A track roller turns on two sealed 6204 bearings (20 x 47 x 14) with a 12 mm spacer between their inner rings. Their outer faces are therefore 40 mm apart. The roller hangs between two steel cheeks, 68 mm apart inside, on one M16 bolt tightened to 120 N m, roughly 37 kN.

I need the piece that fills the gap on each side, centres the bearing on the bolt and passes the clamp load from cheek to inner ring. The cheeks may spring in by 1 mm in all. Don't touch the bearing's seal, which starts at about 28 mm diameter, or the spacer. The roller carries up to 2,200 N. The place is wet and gritty. Two per roller, two rollers per mower, 2,000 pieces a year.

The clamp load must run cheek, sleeve, inner ring, spacer, so I make a stepped sleeve: a collar against the ring and a spigot in its bore.

The collar is 13.5 long. Two of them and the 40 mm of bearings make 67, so the wheel drops in between the cheeks and the bolt closes the last millimetre. Its diameter of 26 stays inside the seal. Allowing for the ring's 1 mm corner, the faces meet on π/4 × (26² − 22²) = 151 mm², and 37,000 N gives about 245 MPa, which cold-drawn bar takes.

The spigot is 19.98 across, a hand fit in the bearing, and 13 long. That is 1 mm short of the ring's width, so it can't reach the spacer and steal the clamp. The bore of 16.5 keeps the bolt closely centred.

Free-cutting bar suits a small turned piece with one good diameter. Zinc protects it from the wet.

The part in FreeCAD (millimetres):

```python
"""Roller sleeve."""

import FreeCAD as App
import Part
from FreeCAD import Vector

Z = Vector(0, 0, 1)
SLEEVE_D = 26
SLEEVE_BORE = 16.5
SLEEVE_SPIGOT = 13
SLEEVE_SPIGOT_D = 19.98
ROLLER_COLLAR = 13.5


def turned(*profile):
    """Revolves a profile of (radius, z) about an upright axis."""
    points = [Vector(r, 0, z) for r, z in profile]
    face = Part.Face(Part.makePolygon(points + points[:1]))
    return face.revolve(Vector(0, 0, 0), Z, 360)


collar = ROLLER_COLLAR

bore, spigot, outer = SLEEVE_BORE / 2, SLEEVE_SPIGOT_D / 2, SLEEVE_D / 2
sleeve = turned((bore, -SLEEVE_SPIGOT), (spigot - 0.5, -SLEEVE_SPIGOT), (spigot, 0.5 - SLEEVE_SPIGOT), (spigot, 0), (outer, 0), (outer, collar), (bore, collar))

result = sleeve
Part.show(result)
```
